Return springs in an air actuator come as captive pairs, so that nobody is hurt when the cover is taken off. Needed: the piece that closes the outer end of each pair. There are ten in an actuator, 30,000 a year.

Measured in mm from its back, which rests on the floor of a 32.5 wide pocket:
- Two nested coil springs press on it: 32 outside in 3 wire, and 25.2 outside in 2.4 wire. The inner one must stay centred.
- An M5 tie screw comes from the spring side and ends 0.5 short of the back.
- With the stroke trimmed to its longest, a plastic sleeve comes within 6 of the back.
- Load in work: 515 N, backed by the pocket. With the cover off, the screw alone holds the springs, 202 N from the outer and 133 N from the inner.

With the cover off, the springs bend the rim while the screw holds the middle, and that sets the thickness. A flange 31 across and 1.5 thick carries both coils. Round the boss its bending moment is (202 × 4.8 + 133 × 1.7) / (π × 19.4) = 20 N·mm per mm, which gives about 52 MPa, easy for sintered steel.

The boss is 19.4 across and enters the inner spring, whose bore is 20.4, so it centres it with 0.5 to spare all round. At 5.5 overall the anchor gives the screw 5 of thread and stays 0.5 clear of the sleeve on the longest stroke.

A flange and a boss are just two levels for a press, and 30,000 a year pay for the tool. Only the M5 thread is cut afterwards, right through.

CAD program (OpenSCAD, mm):

```openscad
// Spring anchor.

$fn = 96;

RETAINER_D = 31;
ANCHOR_FLANGE = 1.5;
ANCHOR_D = 19.4;
ANCHOR_H = 5.5;
ANCHOR_FILLET = 0.5;
TIE_D = 5;
eps = 0.01;

module spring_anchor_blank() {
    rotate_extrude()
        polygon(concat(
            [[0, 0], [RETAINER_D / 2, 0], [RETAINER_D / 2, -ANCHOR_FLANGE]],
            // fillet between flange and body
            [for (a = [90 : 7.5 : 180])
                [ANCHOR_D / 2 + ANCHOR_FILLET * (1 + cos(a)),
                 -ANCHOR_FLANGE - ANCHOR_FILLET * (1 - sin(a))]],
            [[ANCHOR_D / 2, -ANCHOR_H], [0, -ANCHOR_H]]
        ));
}

difference() {
    spring_anchor_blank();
    translate([0, 0, -ANCHOR_H - eps])
        cylinder(d = TIE_D, h = ANCHOR_H + 2 * eps);
}
```
